The cart's electrical cabinet needs a lid. Its open side has a flat rim turned outward, 908 x 308 mm over the outside. From the centre of that rim, M6 threads sit at 0, 200 and 400 mm to each side along both long edges, 144 mm up and down, and one more at each end, 444 mm out.

Between rim and lid goes a 3 mm foam seal, to be squeezed to 2 mm by steel spacer rings round the screws. It has to keep foundry dust out. One fitter, kneeling behind the cart, takes the lid off and holds it in one hand. There is 20 mm of free depth behind the seal. 100 a year, in grey.

A flat sheet will do here. The spacer rings set the seal's squeeze, so the lid needs no folded edge to stop overtightening, and screws 200 mm apart hold it down along the foam.

I take 2 mm DC01, laser-cut to the rim's own outline of 908 x 308 mm, with 4 mm corners. It weighs 4.4 kg, which one hand can hold; 3 mm would make 6.6 kg for nothing.

The twelve holes are 7 mm for M6 screws, so the fitter can start them all before tightening any, and small errors in the folded rim don't matter. The outer edges are broken by 0.5 mm on both faces: hands grip the lid there, and paint holds badly on a sharp edge.

The model, in CadQuery:

```python
"""Cabinet cover."""

import cadquery as cq

EDGE_BREAK = 0.5  # at 45 degrees, on the cut edges that a hand meets
BOX_W = 860
BOX_H = 260
SHEET = 2
RIM = 24
RIM_PITCH = 200
RIM_OUT = 14
RIM_SCREWS = [(k * RIM_PITCH, s * (BOX_H / 2 + RIM_OUT)) for k in range(-2, 3) for s in (-1, 1)] + [(s * (BOX_W / 2 + RIM_OUT), 0) for s in (-1, 1)]


cover = (
    cq.Workplane("XY")
    .box(BOX_W + 2 * RIM, BOX_H + 2 * RIM, SHEET, centered=(True, True, False))
    .edges("|Z")
    .fillet(4)
    .faces("|Z")
    .edges()
    .chamfer(EDGE_BREAK)
    .faces(">Z")
    .workplane(origin=(0, 0, SHEET))
    .pushPoints(RIM_SCREWS)
    .hole(7)
)

result = cover
```
